In a small servo, this wheel takes the drive from the motor pinion and turns a compound gear with it. All heights are from the servo's underside.

- Motor pinion: 9 teeth, module 0.3, 20 degrees, shift +0.4, steel, 9.2 mm away, teeth from 22.3 to 24.3.
- Reduction wanted: about 5.8 to 1.
- It sits on a round bronze spigot, 3.03 mm h7, that reaches down from a shoulder at 24.1 to 22.9. The spigot's end is the thrust face and must stay proud.
- A fixed deck lies below at 22.7, and another wheel turns above at 24.6. Side walls stand 8.35 mm from the axis.
- Torque 0.04 N m at a stall, about 3,400 rpm free.
- Centre distance may vary by 0.04 mm without binding.
- 100,000 a year, greased.

Nine teeth times 5.8 is 52. With the pinion's shift given, a shift of -0.23 brings the pair to 9.2 mm, and the tips come to 16.1 mm, inside the walls. I thin the teeth by 0.06 mm so that the mesh stays free when the centres close in by 0.04.

The load is small: 0.04 N m at 7.8 mm is 5 N. On a 1 mm face that bends the roots at about 57 MPa, so free-cutting brass is enough, and it turns and hobs quickly.

One millimetre also suits the height. The wheel lies from 23.1 to 24.1 against the shoulder, 0.4 mm over the deck and 0.5 mm under the next wheel, and the spigot stands 0.2 mm proud. The bore is 3 mm H7, 0.008 to 0.030 mm tight on the spigot, with a small lead-in on the side where the pinion enters.

The model, in CadQuery:

```python
"""First wheel."""

import math
import cadquery as cq


class Gear:
    def __init__(self, module, teeth, shift, backlash, z, face):
        self.module = module
        self.teeth = teeth
        self.shift = shift
        self.backlash = backlash
        self.z = z
        self.face = face


PRESSURE_ANGLE = 20
WHEEL_1 = Gear(0.3, 52, -0.23, 0.06, 23.1, 1)
SPIGOT_1_D = 3
BREAK = 0.1


def tip_r(gear):
    return gear.module * (gear.teeth / 2 + 1 + gear.shift)


def root_r(gear):
    return gear.module * (gear.teeth / 2 - 1.25 + gear.shift)


def tooth_gaps(gear):
    """The involute gaps of a gear that has a tooth on +x, as deep as its face."""
    angle, pitch_r = math.radians(PRESSURE_ANGLE), gear.module * gear.teeth / 2
    base_r, root, outer = pitch_r * math.cos(angle), root_r(gear), tip_r(gear) + 0.01
    tooth = gear.module * (math.pi / 2 + 2 * gear.shift * math.tan(angle)) - gear.backlash

    def flank(r, side):
        roll = math.acos(min(base_r / r, 1))
        half = math.pi / gear.teeth - tooth / (2 * pitch_r) - (math.tan(angle) - angle) + (math.tan(roll) - roll)
        return r * math.cos(half), side * r * math.sin(half)

    middle = (root + outer) / 2
    gap = (
        cq.Workplane("XY", origin=(0, 0, gear.z))
        .moveTo(*flank(root, 1))
        .threePointArc(flank(middle, 1), flank(outer, 1))
        .lineTo(outer + gear.module, 0)
        .lineTo(*flank(outer, -1))
        .threePointArc(flank(middle, -1), flank(root, -1))
        .close()
        .extrude(gear.face)
        .val()
    )
    return (
        cq.Workplane("XY")
        .polarArray(0, 180 / gear.teeth, 360, gear.teeth)
        .eachpoint(lambda loc: gap.moved(loc))
    )


gear = WHEEL_1
bore = SPIGOT_1_D

wheel = (
    cq.Workplane("XY", origin=(0, 0, gear.z))
    .circle(tip_r(gear))
    .circle(bore / 2)
    .extrude(gear.face)
    .faces(">Z")
    .edges(cq.selectors.RadiusNthSelector(0))
    .chamfer(BREAK)
    .cut(tooth_gaps(gear))
)

result = wheel
```
